A two-stage gearbox drives the main brush of a robot vacuum. Its case is open on one side and needs a cover that also supports the intermediate gear's pin.

- Datum: the brush axis at (0, 0), depths from the case's flat rim.
- The rim follows a band round circles at (0, 0) radius 14.2, (14.6, 7.4) radius 20.8 and (34.6, 17.6) radius 13, and radius 4.2 about each screw.
- 2.9 mm screws at (1, 26), (−25.5, 3.5) and (42, 4).
- Intermediate gear at (14.6, 7.4): its 2 mm pin ends 3.9 mm outside the rim and carries up to 12 N. Its 4.6 mm collar stops 0.3 mm inside, with a gate mark at radius 3.6.
- Motor pinion at (34.6, 17.6): ends 0.3 mm inside, also with a gate mark.
- Output gear: its face lies 4.9 mm inside, flat from radius 8.2 to 10. It must not creep outwards.
- 60,000 a year.

The cover sets one end of a gear shaft, so it needs stiffness more than looks. I mould it in PA6-GF30 as a flat 1.8 mm plate with the rim's outline and three 3.2 mm screw holes.

A plate alone is too thin to hold the pin. A 5 mm boss rises 2.9 mm on the outside and gives a blind hole 3.9 mm deep. The hole's first 0.9 mm flares to lead the pin in, so it grips over the last 3 mm. At 12 N the pin presses with 12 / (2 × 3) = 2 MPa, which is still little for PA6-GF30.

Inside, a ring 0.5 mm deep clears the intermediate gear's gate mark and leaves a 5 mm land for its collar. An 8 mm pocket of the same depth clears the pinion's mark. A 1.8 mm pip stands 4.5 mm into the case and ends 0.4 mm from the output gear's flat ring, so the gear can't work out of its seat.

All features point along one axis, so a two-plate mould without slides makes it.

CAD program (OpenSCAD, mm):

```openscad
// Brush gear cover. The brush axis is at (-34, 20) and the case's rim at z = -96.2; the cover's outside faces -z.

$fn = 96;
eps = 0.01;

RIB_DRAFT = 0.7;
THIN = 1.8;
CLEAR = 3.2;
PIN_SNUG = -0.02;
GEAR_PIN = 16;
GATE_R = 3.6;
GATE_RELIEF = 0.5;
ROLLER = [-34, 20];
TUNNEL_Y = [-98.5, 84];
ROLLER_STAGES = [[0.8, 12, 44], [0.8, 13, 28]];  // module, pinion, wheel
ROLLER_WAY = 27;
BOX_RIM = 96.2;
BOX_SCREWS = [[-33, 46], [-59.5, 23.5]];
BOX_LID_SCREW = [8, 24];

function polar(r, angle, centre = [0, 0]) = centre + r * [cos(angle), sin(angle)];

// The distance between the axes of a stage's pinion and wheel.
function reach(stage) = stage[0] * (stage[1] + stage[2]) / 2;

// The axes of the gear train from its motor to its output.
ROLLER_MID = polar(reach(ROLLER_STAGES[1]), ROLLER_WAY, ROLLER);
ROLLER_AXES = [polar(reach(ROLLER_STAGES[0]), ROLLER_WAY, ROLLER_MID), ROLLER_MID, ROLLER];

SOCKET_OUT = TUNNEL_Y[1] + THIN + 5.5;
end = -TUNNEL_Y[1] - GEAR_PIN - 0.1;

module discs(d, places) {
    for (at = places) translate(at) circle(d = d);
}

// A boss that is d across at its tip.
module post(d, at, root, tip) {
    h = abs(root - tip) + eps;
    translate([at.x, at.y, tip])
        rotate([root < tip ? 180 : 0, 0, 0])
            cylinder(h = h, d1 = d, d2 = d + 2 * h * tan(RIB_DRAFT));
}

// A seat for a pin: straight over its last 3 mm, and opening toward its mouth.
module seat(d, at, mouth, end) {
    land = end + 3;
    translate(at)
        rotate_extrude()
            polygon([
                [0, mouth + eps], [d / 2 + 0.3, mouth + eps], [d / 2 + 0.3, mouth],
                [d / 2, land], [d / 2, end], [0, end]
            ]);
}

// A shallow recess in the cover's inside face.
module relief() {
    translate([0, 0, -BOX_RIM - GATE_RELIEF])
        linear_extrude(GATE_RELIEF + eps) children();
}

// A ring round the land that a gear's collar runs on.
module gate_relief(axis) {
    relief() difference() {
        discs(2 * GATE_R + 2.8, [axis]);
        discs(2 * GATE_R - 2.2, [axis]);
    }
}

module box_outline() {
    hull() {
        translate(ROLLER) circle(14.2);
        translate(ROLLER_AXES[1]) circle(ROLLER_STAGES[0][0] * ROLLER_STAGES[0][2] / 2 + 3.2);
        translate(ROLLER_AXES[0]) circle(13);
        discs(2 * 4.2, concat(BOX_SCREWS, [BOX_LID_SCREW]));
    }
}

difference() {
    union() {
        translate([0, 0, -BOX_RIM - THIN])
            linear_extrude(THIN) difference() {
                box_outline();
                discs(CLEAR, concat(BOX_SCREWS, [BOX_LID_SCREW]));
            }
        post(5, ROLLER_AXES[1], -BOX_RIM - THIN, end - 0.8);
        post(1.8, polar(9, ROLLER_WAY + 180, ROLLER), -BOX_RIM, -SOCKET_OUT - 0.4);  // the pip keeps the output gear in
    }
    seat(2 + PIN_SNUG, ROLLER_AXES[1], -BOX_RIM, end);
    gate_relief(ROLLER_AXES[1]);
    relief() discs(8, [ROLLER_AXES[0]]);
}
```
